Two of these sit in a row between the gears of two sweeping rollers, so that the second roller turns against the first.

- Each turns on a fixed steel pin of 2 mm, between thrust faces 10.5 mm apart.
- The two pins are 12 mm apart; the idlers mesh with each other, one to one.
- Each also meshes with a nylon roller gear 18.42 mm away: module 0.6, 42 teeth, profile shift −0.3, pressure angle 20 degrees, 6 mm wide, starting 0.1 mm above the lower thrust face.
- Roller torque: 0.06 N m rated, 0.13 N m at most; roller speed 1,250 rpm.
- Closed, greased case; the gear is dropped over its pin from above.
- Yearly need: 4,000.

Twelve millimetres between equal gears of module 0.6 gives 20 teeth. That is above the 17 at which undercut starts, so the teeth need no profile shift, and the distance to the roller gear comes out at 18.42 mm.

If one roller takes all the torque, the tooth force is 0.13 N m / 12.6 mm = 10 N. On a 6 mm face that is about 9 MPa, low for acetal. The idler runs at 1,250 x 42/20 = 2,600 rpm straight on its pin, and moulded acetal does that without a bush.

The teeth fill only the lower 6 mm. A 5 mm hub carries on to a length of 10.3 mm, which fills the space between the thrust faces and steadies the gear on its thin pin. A ring recess 3 mm deep parts rim from hub and leaves about 1.4 mm of wall in each, so they cool alike. The lower end of the 2.15 mm bore has a lead-in for the pin.

CAD program (CadQuery, mm):

```python
"""Idler gear. The lower thrust face lies at z = 2.5, and the gear starts 0.1 above it."""

import math
import cadquery as cq

DRAFT = 0.6
IDLER = (0.6, 20, 0)
BACKLASH, PRESSURE = 0.12, 20
GEAR_LO = 2.6
GEAR_HI = 12.9
PIN_BORE = 2.15


def polar(r, angle):
    return r * math.cos(math.radians(angle)), r * math.sin(math.radians(angle))


def teeth(module, count, shift, z):
    """An involute spur gear with a tooth on +x."""
    pressure, pitch = math.radians(PRESSURE), module * count / 2
    base, tip, root = pitch * math.cos(pressure), pitch + module * (1 + shift), pitch - module * (1.25 - shift)
    involute = lambda a: math.tan(a) - a
    width = module * (math.pi / 2 + 2 * shift * math.tan(pressure)) - BACKLASH / 2
    half = lambda r: math.degrees(width / 2 / pitch + involute(pressure) - involute(math.acos(min(base / r, 1))))
    flank = (root, (max(root, base) + tip) / 2, tip)
    profile = cq.Workplane("XY", origin=(0, 0, z)).moveTo(*polar(root, -half(root)))
    for k in range(count):
        rising, falling = ([polar(r, 360 * k / count + side * half(r)) for r in flank] for side in (-1, 1))
        profile = (
            profile.threePointArc(rising[1], rising[2])
            .lineTo(*falling[2])
            .threePointArc(falling[1], falling[0])
            .lineTo(*polar(root, 360 * (k + 1) / count - half(root)))
        )
    return profile.close()


def spun(*corners):
    """An outline of (radius, z) turned about the z axis."""
    return cq.Workplane("XZ").polyline(corners).close().revolve(360, (0, 0, 0), (0, 1, 0))


def pin_bore():
    """The bore, with a chamfer at its lower mouth."""
    r, size = PIN_BORE / 2, 0.6
    return spun((0, GEAR_LO), (r + size / 2, GEAR_LO), (r, GEAR_LO + size), (r, GEAR_HI), (0, GEAR_HI))


hub_lo = GEAR_LO + 6
hub_top_radius = 2.5 - (GEAR_HI - hub_lo) * math.tan(math.radians(DRAFT))
hub = spun((0, hub_lo), (2.5, hub_lo), (hub_top_radius, GEAR_HI), (0, GEAR_HI))
groove = cq.Workplane("XY", origin=(0, 0, GEAR_LO)).circle(7.6 / 2).circle(5 / 2).extrude(3)

result = teeth(*IDLER, GEAR_LO).extrude(6).union(hub).cut(pin_bore()).cut(groove)
```
